Between a print head's hot block and its filament liner sits a cooler that keeps the filament solid until the last moment. z = 0 is the top of the 4 mm bracket that it stands on.
- It passes a 12.3 mm hole in the bracket; two M3 × 8 screws come up from below at x = ±10.
- Below, an M6 heat break screws in, with 14 mm of thread that ends at z = -41.5. It has no collar to tighten on. The block beyond is at 240 °C and sends about 4 W up.
- A 4 mm liner runs right through, into the heat break. Above, it is held by a fitting with 4 mm of M6 thread.
- A 30 mm fan, 16 mm from the axis, blows across z = 0.5 to 30.5.
- PLA softens at about 60 °C; the air may be at 35.
- 100 a year.

Everything here is round and on one axis, so it is turned in one piece from 6061, which conducts well. The two M3 threads are added in a jig.

The finned part is 27 mm across, 2.5 mm short of the fan, and 30.5 high to use its whole stream. Six fins, 1.5 thick with 1.5 gaps, and a 3 mm top give about 78 cm². At some 40 W/m²K, 4 W warms them by about 13 K.

The stem, 12 mm thick, reaches down to the heat break. Over 41.5 mm of 100 mm² section, 4 W costs 0.0415 × 4 / (167 × 0.0001) = 10 K. So its foot stays near 60 °C in 35 °C air. That is marginal for PLA, and is to be tested with the fan running.

A 5 mm flange takes the bracket's screws. The bore between the threads is 4.1, so the liner is guided almost to the heat break. The M6 threads leave 2.5 mm of wall at the fins' root and 3 in the stem. The lower one is 15 deep, 1 more than the heat break needs, so nothing stops that: it is set flush with the stem's foot and held with medium thread locker, which stands 150 °C.

CAD program (build123d, mm):

```python
"""Heat sink."""

import math
from collections import defaultdict, namedtuple
from types import SimpleNamespace as Sizes
from build123d import *

X, Y, Z = Vector(1, 0, 0), Vector(0, 1, 0), Vector(0, 0, 1)
PITCH = {2: 0.4, 3: 0.5, 4: 0.7, 5: 0.8, 6: 1.0, 8: 1.25, 10: 1.5, 12: 1.75}
TAP_DRILL = {2: 1.6, 3: 2.5, 4: 3.3, 5: 4.2, 6: 5.0, 8: 6.8, 10: 8.5, 12: 10.2}
CLEAR = {2: 2.4, 3: 3.4, 4: 4.5, 5: 5.5, 6: 6.6, 8: 9.0, 10: 11.0}
LEAD = 0.5  # lead-in chamfer of bores and spigots
Holes = namedtuple("Holes", "at way d depth kind pitch", defaults=["drill", None])
REAMED = 13  # seats up to this size are reamed, larger ones bored


def ring(centre, axis, pcd, count, start=None):
    """Points on a bolt circle; the first lies at the angle start, or half a step round if none is given."""
    u, v = {"X": (Y, Z), "Y": (X, Z), "Z": (X, Y)}[axis]
    first = 180 / count if start is None else start
    turns = [math.radians(first + 360 * k / count) for k in range(count)]
    return [Vector(centre) + (u * math.cos(a) + v * math.sin(a)) * (pcd / 2) for a in turns]


def groove_face(f):
    plane = Plane(Vector(f.at[0]), z_dir=f.way)
    points = [plane.to_local_coords(Vector(p)) for p in f.at]
    if len(points) == 2:
        return teardrop(*[(p.X, p.Y, f.d / 2) for p in points], plane)
    return Face(plane.from_local_coords(Wire([Edge.make_three_point_arc(*points)]).offset_2d(f.d / 2)))


def cut(*features):
    """Drills, taps, bores and grooves the piece that is being built."""
    tools = defaultdict(list)
    for f in features:
        if f.kind == "groove":
            tools[f.kind].append(Solid.extrude(groove_face(f), f.way * f.depth))
            continue
        r, deep = (CLEAR[f.d] if f.kind == "sink" else f.d) / 2, f.depth
        mouth = {"seat": [(r + LEAD, 0), (r, LEAD)], "rivet": [(r + LEAD, 0), (r, LEAD)], "sink": [(1.13 * f.d, 0), (r, 1.13 * f.d - r)]}.get(f.kind, [(r, 0)])
        core, more = (TAP_DRILL[f.d] / 2, 2.5 * PITCH[f.d]) if f.kind == "tap" else (r - 0.1, 0.5 * (f.kind == "seat" and f.d <= REAMED))  # the drill goes deeper than tap and reamer
        floor = [(core, deep), (core, deep + more), (0, deep + more + 0.6 * core * (f.kind == "seat"))] if more else [(0, deep + 0.6 * r * (f.kind == "dimple"))]
        hole = Solid.revolve(outline([(0, 0), *mouth, (r, deep), *floor], Plane.XZ), 360, Axis.Z)
        tools[f.kind.replace("through", "tap")] += [hole.moved(Plane(Vector(p), z_dir=f.way).location) for p in f.at]
    for alike in tools.values():
        add(alike, mode=Mode.SUBTRACT)


def outline(corners, plane=Plane.XY, faired=False):
    """A face through corners (u, v) or (u, v, radius); faired corners are cubic curves, for lofts."""
    points, edges = [Vector(c[0], c[1]) for c in corners], []
    ends = []
    for k, p in enumerate(points):
        r = corners[k][2] if len(corners[k]) > 2 else 0
        a, b = (points[k - 1] - p).normalized(), (points[(k + 1) % len(points)] - p).normalized()
        half = math.acos(max(-1, min(1, a.dot(b)))) / 2
        back = r / math.tan(half) if r else 0
        ends.append((p + a * back, p + (a + b).normalized() * (r / math.sin(half) - r) if r else None, p + b * back))
    for k, (start, middle, end) in enumerate(ends):
        if middle is not None and faired:
            edges.append(Edge.make_bezier(start, start + (points[k] - start) * 0.555, end + (points[k] - end) * 0.555, end))
        elif middle is not None:
            edges.append(Edge.make_three_point_arc(start, middle, end))
        if (ends[(k + 1) % len(ends)][0] - end).length > 1e-6:
            edges.append(Edge.make_line(end, ends[(k + 1) % len(ends)][0]))
    return Face(plane.from_local_coords(Wire(edges)))


def teardrop(big, small, plane=Plane.XY, inset=0):
    """A face round two circles (u, v, radius)."""
    a, b, ra, rb = Vector(big[:2]), Vector(small[:2]), big[2] - inset, small[2] - inset
    along = (b - a).normalized()
    lean = (ra - rb) / (b - a).length
    left, right = (along * lean + Z.cross(along) * (side * math.sqrt(1 - lean * lean)) for side in (1, -1))
    edges = [Edge.make_three_point_arc(a + left * ra, a - along * ra, a + right * ra), Edge.make_line(a + right * ra, b + right * rb),
             Edge.make_three_point_arc(b + right * rb, b + along * rb, b + left * rb), Edge.make_line(b + left * rb, a + left * ra)]
    return Face(plane.from_local_coords(Wire(edges)))


def broken(profile):
    """A lathe profile (radius, z) whose corners with a third size are chamfered."""
    out = []
    for k, p in enumerate(profile):
        here = Vector(p[0], p[1])
        beside = [Vector(q[0], q[1]) for q in (profile[k - 1], profile[(k + 1) % len(profile)])]
        out += [tuple(here + (q - here).normalized() * p[2])[:2] for q in beside] if len(p) > 2 else [tuple(p)]
    return out


def turn(profile, mode=Mode.ADD):
    revolve(outline(broken(profile), Plane.XZ), Axis.Z, mode=mode)


def sleeve(inner, outer, z0, z1, mode=Mode.ADD):
    turn([(inner / 2, z0), (outer / 2, z0), (outer / 2, z1), (inner / 2, z1)], mode)


BRACKET = Sizes(t=4, half=23, top=26, low=-83.5, reach=44, gland=Vector(28, 0, 26))
NOZZLE = Vector(29, -8, -143)
BLOCK_TOP = -124
NECK = 3
SINK = Sizes(at=Vector(NOZZLE.X, NOZZLE.Y, BRACKET.low + BRACKET.t), d=27, high=30.5, flange=5, stem=12, pcd=20)  # stands on the bracket's foot
SINK.low = BLOCK_TOP + NECK - SINK.at.Z
SINK_PROFILE = [(0, SINK.low), (SINK.stem / 2, SINK.low, 0.3), (SINK.stem / 2, 0), (SINK.d / 2, 0, 0.3), (SINK.d / 2, SINK.high, 0.3), (0, SINK.high)]
FINS = Sizes(root=11, gap=1.5, neck=[SINK.flange + 1.5 * k for k in range(3)], at=[SINK.flange + 6 + 3 * k for k in range(6)])
SINK_BORES = [Holes([(0, 0, SINK.high)], -Z, 6, 6, "tap"), Holes([(0, 0, SINK.low)], Z, 6, 15, "tap"), Holes([(0, 0, SINK.high)], -Z, 4.1, SINK.high - SINK.low)]
SINK_THREADS = [Holes(ring((0, 0, 0), "Z", SINK.pcd, 2, 0), Z, 3, SINK.flange, "through")]

with BuildPart() as sink:
    turn(SINK_PROFILE)
    for z in FINS.neck + FINS.at:
        sleeve(FINS.root, 30, z, z + FINS.gap, Mode.SUBTRACT)
    cut(*SINK_BORES, *SINK_THREADS)

result = sink.part
```
